- Duct and motor carrier of a 12 V server fan with two rotors; 300,000 a year.
- Datum: mid-depth on the fan's axis, y up.
- Host bay 40.5 wide, 50.5 high, 33 deep; holes 32 × 42 apart for M3 screws or rubber pins.
- A rotor on each side: hub radius 11.5, blade tips 18.4, blades 4.6 to 14.6 from datum, hub face at 15.3. Either can move 0.3 inward.
- Brass bearing tube on the axis, Ø7.4, with a waist Ø6.4 × 1.5 at the datum and a knurl on either side of it.
- Ring boards, Ø20.6, seat 2.6 from the datum on both sides. A Ø1.2 peg passes each at y = 7.85 and ends 1.2 from the datum.
- A connector, 5.1 × 2.1, passes through at y = −8.3.
- Four Ø1.2 wires leave the inlet's board at radius 8.7, 134 to 170°, and must reach the top and pass the inlet face clear of the blades.
- 20 N push on either hub.
- Air 0 to 60 °C; UL 94 V-0.

Everything hangs on the tube, so I mould the frame round it in PBT-GF30 V0. The plastic fills the waist and holds the tube endways.

The outside is 40 × 50 × 32 mm. A bore of 37.6 mm at mid-depth leaves 1.2 mm of side wall there, and 0.45 mm or more to the blade tips. It drafts 0.6° each way from there, so cavity and core meet at mid-depth; two slides form the outside between the 2.5 mm flanges.

Three struts carry the base. Two are 1.4 mm wide and 6.4 deep; a 20 N push gives them about 7 MPa. The third is 3.4 mm wide, with a 1.5 × 5.1 mm tunnel for the wires in a row. It widens upward, so the upper slide can core it. The struts end at least 1.1 mm short of the blades, or 0.8 after a push.

The wires pass the inlet flange through a hooked notch, which costs that flange one corner hole. Behind the flange, the flare is cut back for M3 nuts.

The model, in CadQuery:

```python
"""Frame."""

import cadquery as cq
import math

WIDTH, HEIGHT, DEPTH, CORNER_R, EDGE_R, FLANGE = 40, 50, 32, 3, 0.3, 2.5
DRAFT = 0.6
HOLE_D, HOLE_PITCH = 3.5, (32, 42)
BORE_R, DUCT_R, MOUTH_FLAT = 18.8, 21.4, 18.9
THROAT_Z, MOUTH_R = 11.7, 24.3  # inlet flare, inside
BELL_Z, BELL_R = 10.5, 24.7  # inlet flare, outside
FLARE_Z, FLARE_R = -9.6, 22.5  # outlet flare, outside
OUTLET_R = 20  # the bore shrouds the outlet's blades to their end, and opens to this behind them
NUT_SEAT_D = 7.2  # the inlet flare is cut back for an M3 nut, head or washer
LEDGE_Y, LEDGE_BLEND_R = 10, 1  # top of the side walls
SEAM_W, SEAM_H = 0.2, 0.05  # where the slides meet on the side walls
CORNER_WEB = 0.8  # squares one corner of the inlet flange
ARROW_L, ARROW_W, ARROW_DEPTH = 10, 3.6, 0.3  # the air's way, sunk in the duct's underside
SLOT_X, SLOT_Y, SLOT_W, SLOT_L = -2.9, 19.8, 3.4, 6  # the pocket where the lead leaves the duct
NOTCH_X, NOTCH_Y, HOOK_X, HOOK_Y = 14.3, 19, 16.7, 22.7  # it passes the inlet flange under a hook
CATCH_X, CATCH_W, CATCH_Y, CATCH_H, CATCH_DEPTH = 11.1, 2.6, 22.6, 1.4, 1  # catch windows for a carrier
RIB_X, RIB_W, RIB_H, RAIL_Y = 12.2, 1.4, 1, 21.8  # the far rib runs on from flange to flange as a rail
INLET_LUG = (0.5, 5, 3, 24.7)  # lugs inside the flanges: x, width, reach, top
OUTLET_LUG = (-1.5, 7, 0.9, 23.6)
DIMPLE_PITCH, DIMPLE_D, DIMPLE_DEPTH, PIP_D = (36.5, 36.2), 2, 0.5, 0.8  # sunk gates
WEB, RIM_T, RIM_Z = 1.4, 1, 3.9  # motor base
BOSS_D, KEY_BOSS_D = 10.4, 3  # both seat the boards
STRUT_ANGLES, STRUT = (210, 330), [(0.7, 0), (0.45, 3.2)]  # a quarter of the section: across, z
WIRE_STRUT = [(1.7, 0), (1.65, 2.5), (0.6, 3.5)]  # the third strut is hollow, and shuts the lead off from the blades
WAY_Y, WAY_W, WAY_L = 8.8, 1.5, 5.1  # the inner end of its tunnel
WEB_SLOT_R, WEB_SLOT_W, WEB_SLOT_START = 8.1, 3.4, 112  # for the lead under the inlet's board
HUB_R = 11.5
BLADE_TOP = 14.6
FOOT_D = 7.4
WAIST_D, WAIST_W = 6.4, 1.5  # the frame's plastic fills this groove, and the knurl beside it
POST_R = 7.85
KEY_HOLE = 1.4
BOARD_Z = 2.6
LEAD_PADS = {"PWM": 134, "12V": 146, "GND": 158, "TACH": 170}  # degrees
LINK_NETS = ("PWM_IN", "GND", "VDD", "OUTLET_FG")  # the connector's pins; their count sets the length of its slot
LINK_PITCH = 1.27
LINK_T = 2.1
LINK_Y = -8.3
FACE_Z, FLANGE_Z = DEPTH / 2, DEPTH / 2 - FLANGE
SLOPE = math.tan(math.radians(DRAFT))


def revolved(*profile):
    """A solid of revolution about z from (r, z) corners."""
    return cq.Workplane("XZ").polyline(profile).close().revolve(360, (0, 0, 0), (0, 1, 0))


def ring(outer_d, inner_d, z0, z1):
    return revolved((inner_d / 2, z0), (outer_d / 2, z0), (outer_d / 2, z1), (inner_d / 2, z1))


def upright(x, z, width, length, y0, y1, taper=DRAFT):
    """A drafted block that hangs from y1 down to y0; it has its sizes at the top."""
    spread = 2 * (y1 - y0) * math.tan(math.radians(taper))
    return (
        cq.Workplane("XZ", origin=(x, y1, z))
        .rect(width, length)
        .workplane(offset=y1 - y0)
        .rect(width + spread, length + spread)
        .loft()
    )


def between_flanges(half_width, reach=HEIGHT / 2):
    """The room between the flanges, which opens upward and downward from mid-height."""
    waist = FLANGE_Z - SLOPE * HEIGHT / 2
    end = waist + SLOPE * reach
    return (
        cq.Workplane("YZ")
        .polyline([(0, -waist), (reach, -end), (reach, end), (0, waist), (-reach, end), (-reach, -end)])
        .close()
        .extrude(half_width, both=True)
    )


def air_passage():
    """The bore and both flares, which the side walls cut flat."""
    flat = MOUTH_FLAT + SLOPE * FACE_Z
    passage = revolved((0, -FACE_Z), (OUTLET_R, -FACE_Z), (BORE_R + SLOPE * BLADE_TOP, -BLADE_TOP), (BORE_R, 0),
                       (BORE_R + SLOPE * THROAT_Z, THROAT_Z), (MOUTH_R, FACE_Z), (0, FACE_Z))
    flats = (
        cq.Workplane("XZ")
        .polyline([(flat, -FACE_Z), (MOUTH_FLAT, 0), (flat, FACE_Z), (-flat, FACE_Z), (-MOUTH_FLAT, 0), (-flat, -FACE_Z)])
        .close()
        .extrude(HEIGHT / 2, both=True)
    )
    return passage.intersect(flats)


def catch_grooves(top=HEIGHT / 2):
    return (
        cq.Workplane("XZ", origin=(0, (CATCH_Y + top) / 2, 0))
        .rarray(2 * CATCH_X, 2 * FLANGE_Z, 2, 2)
        .box(CATCH_W, 2 * CATCH_DEPTH, top - CATCH_Y)
    )


def strut(quarter, x=0.0):
    """From the base's rim up to the duct."""
    half = [*[(w, -z) for w, z in quarter[:0:-1]], *quarter]
    return (
        cq.Workplane("XZ")
        .polyline([*[(x + w, z) for w, z in half], *[(x - w, -z) for w, z in half]])
        .close()
        .extrude(-DUCT_R)
        .intersect(ring(2 * BORE_R + 1, 2 * HUB_R - RIM_T, -RIM_Z, RIM_Z))
    )


def wire_way():
    """The tunnel through the hollow strut; it widens outward."""
    length = SLOT_Y - WAY_Y
    spread = 2 * SLOPE * length
    return (
        cq.Workplane("XZ", origin=(SLOT_X, WAY_Y, 0))
        .slot2D(WAY_L, WAY_W, 90)
        .workplane(offset=-length)
        .slot2D(WAY_L + spread, WAY_W + spread, 90)
        .loft()
    )


def lead_pocket():
    return upright(SLOT_X, 0, SLOT_W, SLOT_L, SLOT_Y, DUCT_R, -1)


def polar(r, angle):
    return r * math.cos(math.radians(angle)), r * math.sin(math.radians(angle))


def web_slot():
    """An arc-shaped slot with round ends."""
    start, end = WEB_SLOT_START, max(LEAD_PADS.values())
    middle = (start + end) / 2
    inner, outer = WEB_SLOT_R - WEB_SLOT_W / 2, WEB_SLOT_R + WEB_SLOT_W / 2
    return (
        cq.Workplane("XY")
        .moveTo(*polar(outer, start))
        .threePointArc(polar(outer, middle), polar(outer, end))
        .tangentArcPoint(polar(inner, end), relative=False)
        .threePointArc(polar(inner, middle), polar(inner, start))
        .tangentArcPoint(polar(outer, start), relative=False)
        .close()
        .extrude(WEB, both=True)
    )


def motor_base():
    """Web, rim and the boss round the bearing tube, on three struts."""
    lean = SLOPE * RIM_Z
    half = [(HUB_R - lean, RIM_Z), (HUB_R - RIM_T, RIM_Z), (HUB_R - RIM_T - lean, WEB / 2), (BOSS_D / 2, WEB / 2), (BOSS_D / 2 - lean, BOARD_Z),
            (FOOT_D / 2, BOARD_Z), (FOOT_D / 2, WAIST_W / 2), (WAIST_D / 2, WAIST_W / 2)]
    base = (
        revolved((HUB_R, 0), *half, *[(r, -z) for r, z in reversed(half)])
        .edges("%CIRCLE")
        .filter(lambda edge: abs(edge.Center().z) < WEB / 2 + 0.1 and FOOT_D / 2 + 0.1 < edge.radius() < HUB_R - 0.1)
        .fillet(EDGE_R)
    )
    for angle in STRUT_ANGLES:
        base = base.union(strut(STRUT).rotate((0, 0, 0), (0, 0, 1), angle - 90))
    base = base.union(strut(WIRE_STRUT, SLOT_X))
    link_slot = (
        cq.Workplane("XY", origin=(0, LINK_Y, 0))
        .box(len(LINK_NETS) * LINK_PITCH + 0.5, LINK_T + 0.5, 2 * WEB)
        .edges("|Z")
        .fillet(EDGE_R)
    )
    post = cq.Workplane("XY", origin=(0, POST_R, 0))
    return (
        base.cut(web_slot())
        .cut(link_slot)
        .union(post.cylinder(2 * BOARD_Z, KEY_BOSS_D / 2))
        .cut(post.cylinder(2 * BOARD_Z, KEY_HOLE / 2))
    )


def sunk_gates(places, d):
    """Dimples below z = 0, each with the pip that its gate leaves."""
    dimple = revolved((0, 0), (0, -0.1), (PIP_D / 2, -0.1), (PIP_D / 2 + 0.05, -DIMPLE_DEPTH), (d / 2 - 0.1, -DIMPLE_DEPTH), (d / 2, 0))
    return [dimple.translate(place) for place in places]


FRAME_GATES = [(x * DIMPLE_PITCH[0] / 2, y * DIMPLE_PITCH[1] / 2, FACE_Z) for x in (-1, 1) for y in (-1, 1)]


def make_duct():
    side, top = WIDTH / 2, HEIGHT / 2
    duct = revolved((0, -FLANGE_Z), (FLARE_R, -FLANGE_Z), (DUCT_R, FLARE_Z), (DUCT_R, BELL_Z), (BELL_R, FLANGE_Z), (0, FLANGE_Z))
    walls = (  # side walls, blended into the duct
        cq.Workplane("XY")
        .cylinder(2 * FLANGE_Z, DUCT_R)
        .union(cq.Workplane("XY").box(WIDTH + 4, LEDGE_Y, 2 * FLANGE_Z, centered=(True, False, True)))
        .edges("|Z")
        .filter(lambda corner: abs(corner.Center().x) < side and corner.Center().y > 1)
        .fillet(LEDGE_BLEND_R)
    )
    # their draft, from the seam at mid-height
    end = side - SEAM_H - SLOPE * top
    wall = [(end, -top), (side - SEAM_H, -SEAM_W / 2), (side, 0), (side - SEAM_H, SEAM_W / 2), (end, top)]
    drafted = cq.Workplane("XY").polyline([*wall, *[(-x, -y) for x, y in wall]]).close().extrude(FLANGE_Z, both=True)
    nut_seats = (  # open upward and downward
        cq.Workplane("XY", origin=(0, 0, BELL_Z))
        .rarray(HOLE_PITCH[0], HOLE_PITCH[1] + NUT_SEAT_D, 2, 2)
        .slot2D(2 * NUT_SEAT_D, NUT_SEAT_D, 90)
        .extrude(FACE_Z - BELL_Z)
    )
    neck = ARROW_W - ARROW_L / 2
    arrow = [(ARROW_W / 2, neck), (ARROW_W / 6, neck), (ARROW_W / 6, ARROW_L / 2)]
    sunk_arrow = (
        cq.Workplane("XZ", origin=(0, ARROW_DEPTH - DUCT_R, 0))
        .polyline([(0, -ARROW_L / 2), *arrow, *[(-x, z) for x, z in reversed(arrow)]])
        .close()
        .extrude(ARROW_DEPTH)
    )
    return duct.union(walls).intersect(drafted).cut(nut_seats).cut(sunk_arrow)


def make_frame():
    side, top = WIDTH / 2, HEIGHT / 2
    frame = (
        cq.Workplane("XY")
        .box(WIDTH, HEIGHT, DEPTH)
        .edges("|Z")
        .fillet(CORNER_R)
        .faces("|Z")
        .edges()
        .fillet(EDGE_R)
    )
    corner = cq.Workplane("XY").box(CORNER_R, CORNER_R, CORNER_WEB, centered=False).translate((-side, top - CORNER_R, FLANGE_Z))
    frame = frame.union(corner).cut(between_flanges(side)).union(make_duct())
    for way, (x, width, reach, y) in ((1, INLET_LUG), (-1, OUTLET_LUG)):
        frame = frame.union(upright(x, way * (FLANGE_Z - reach / 2), width, reach, BORE_R, y))
    for x in (-RIB_X, RIB_X):
        frame = frame.union(upright(x, -FLANGE_Z, RIB_W, 2 * RIB_H, LEDGE_Y, CATCH_Y))
    frame = frame.union(upright(RIB_X, 0, RIB_W - 0.2, 2 * FLANGE_Z, LEDGE_Y, RAIL_Y))
    frame = frame.cut(air_passage()).cut(catch_grooves())
    for z in (FLANGE_Z - 0.3, -FACE_Z):
        holes = cq.Workplane("XY", origin=(0, 0, z)).rarray(*HOLE_PITCH, 2, 2).circle(HOLE_D / 2).extrude(FLANGE + 0.3)
        frame = frame.cut(holes)
    catch_windows = (
        cq.Workplane("XZ", origin=(0, CATCH_Y + CATCH_H / 2, 0))
        .rarray(2 * CATCH_X, 2 * FACE_Z, 2, 2)
        .box(CATCH_W, 2 * FLANGE, CATCH_H)
    )
    notch = (  # the lead's notch opens one corner hole
        cq.Workplane("XY", origin=(0, 0, FACE_Z))
        .polyline([(NOTCH_X, NOTCH_Y + 0.6), (side, NOTCH_Y), (side, top), (HOOK_X, top), (HOOK_X, HOOK_Y), (NOTCH_X, HOOK_Y)])
        .close()
        .extrude(-FLANGE - 0.3)
    )
    frame = frame.cut(catch_windows).cut(notch)
    for gate in sunk_gates(FRAME_GATES, DIMPLE_D):
        frame = frame.cut(gate)
    return frame.union(motor_base()).cut(wire_way()).cut(lead_pocket())


result = make_frame()
```
